This tyre goes on the small front wheels of a toy car; with two per car we need 200,000 a year.

The rim is a plain hard plastic cylinder 43 mm across. Six lugs on each side, staggered, rise to 46.6 mm across and leave 3.4 mm between the two rows. The car's height is set for wheels 50 mm across.

A child fits the tyre by hand, without tools or glue, and it must not creep off or turn on the rim. The front wheels roll free at about 300 rpm. A hand that leans on the car puts 20 N on each. Expect hard floors, dust and long spells in full sun.

The tyre has to stretch over the lugs and then grip, so it needs a rubbery material. TPE moulds like any thermoplastic and needs no curing, which suits 200,000 a year.

The bore is 42 mm on a 43 mm rim. Once seated, the ring stays stretched by 2.4%, which holds it without glue. To pass the lugs it stretches by at most 11%, easy for a child's fingers.

It is 3.4 mm wide and fills the space between the lugs, so it can't walk sideways. The outside is moulded 49.1 mm across, because it grows by about 0.9 mm when the tyre is stretched onto the rim. Moulded at 50 mm, it would grow to about 50.9 mm and lift the car by nearly 0.5 mm. Seated, it measures 50 mm and stands 1.7 mm above the lugs, so that they stay off the floor when the car is leaned on.

The outer corners are rounded at 1.6 mm, which gives an almost round tread that rolls easily. The inner corners have 0.6 mm, to slip over the lugs. The gate is a small pin on the side, away from the tread.

The model, in build123d:

```python
"""Front tyre."""

from build123d import *

FRONT_R = 25  # over the tyre, seated on its rim
FRONT_RIM = 21.5
TYRE_WIDTH = 3.4
TYRE_GRIP = 0.5
TYRE_GROWTH = 0.45  # of the outer radius, as the tyre is stretched onto the rim


def outline(points, inward=0):
    """A flat face through corners (u, v) or (u, v, radius)."""
    clockwise = sum(a[0] * b[1] - b[0] * a[1] for a, b in zip(points, points[1:] + points[:1])) < 0
    with BuildSketch() as sketch:
        Polygon(*(p[:2] for p in (points[::-1] if clockwise else points)), align=None)
        for u, v, radius in (p for p in points if len(p) == 3):
            fillet(sketch.vertices().sort_by_distance((u, v, 0))[0], radius)
        if inward:
            offset(amount=-inward, kind=Kind.INTERSECTION)
    return sketch.face()


rim = FRONT_RIM
radius = FRONT_R - TYRE_GROWTH  # as moulded

half = TYRE_WIDTH / 2
with BuildPart() as ring:
    add(Plane.XZ * outline([(rim - TYRE_GRIP, -half, 0.6), (radius, -half, half - 0.1), (radius, half, half - 0.1), (rim - TYRE_GRIP, half, 0.6)]))
    revolve(axis=Axis.Z)

result = ring.part
```
